Two of our guitar's pickups need a cover over their coils, so we use 12,000 a year. The player's plectrum and hand strike it, and sweat gets on it.

Datum: the centre of the flat base plate on which the cover stands.

- Two coils side by side take up 67 x 21.3 mm, with 3.7 mm radii at the outer corners, and reach 15 mm up.
- Two rows of steel poles lie 5.6 mm to either side of the centre line. The steel is 1.5 mm thick and ends 16.2 mm up. The poles must show, flush with the top.
- Each row has eleven poles at 5.35 mm pitch, by turns 4.7 and 3.0 mm wide, with a wide one at each end.
- The pickup rises and sinks through a window of 72.2 x 25.6 mm with 7.4 mm corner radii, and must not rub.

The cover must not disturb the magnetic field.

ABS leaves the field alone, takes knocks and glues well. At 12,000 a year a small mould pays.

The foot is 71.4 x 24.8 mm with 7 mm corners, which leaves 0.4 mm all round in the window. The sides lean in by 1° so that the cover leaves the mould, and the inside leans with them, which keeps the wall at 1 mm. Near the top there is still about 0.5 mm between the coils and the side walls, and just over 0.1 mm at the corners.

The top is 1.2 mm thick. It fills the height from the coils to the ends of the poles, so these finish flush and a plectrum finds nothing to catch on. Each of the 22 slots is 0.4 mm larger than its pole both ways. The webs between them are 1.1 mm wide, about as thick as the top, so they fill in the mould. The upper edge is rounded to 1 mm for the hand.

The model, in CadQuery:

```python
"""Narrow cover.

The origin is the middle of its top; the foot stands on the base plate at z = -16.2.
"""

import cadquery as cq

NARROW_L = 71.4
NARROW_W = 24.8
NARROW_R = 7
BLADE_ROW, BLADE_T, TOOTH_W, TOOTH_PITCH = 5.6, 1.5, (4.7, 3), 5.35
TEETH = [((k - 5) * TOOTH_PITCH, TOOTH_W[k % 2]) for k in range(11)]  # wide and narrow poles by turns, a wide one at each end
NARROW_TOP = 1.2
NARROW_H = 10
FERRITE = (58, 2 * BLADE_ROW - BLADE_T, 5)
NARROW_DEEP = NARROW_TOP + NARROW_H + FERRITE[2]


def narrow_form(inset, height):
    outline = (
        cq.Sketch()
        .rect(NARROW_L - 2 * inset, NARROW_W - 2 * inset)
        .vertices()
        .fillet(NARROW_R - inset)
    )
    return (
        cq.Workplane("XY", origin=(0, 0, -NARROW_DEEP))
        .placeSketch(outline)
        .extrude(height, taper=1)
    )


cover = narrow_form(0, NARROW_DEEP).faces(">Z").edges().fillet(1)
cover = cover.cut(narrow_form(1, NARROW_DEEP - NARROW_TOP))
for x, w in TEETH:
    slots = (
        cq.Workplane("XY")
        .pushPoints([(x, -BLADE_ROW), (x, BLADE_ROW)])
        .rect(w + 0.4, BLADE_T + 0.4)
        .extrude(-NARROW_TOP)
    )
    cover = cover.cut(slots)

result = cover
```
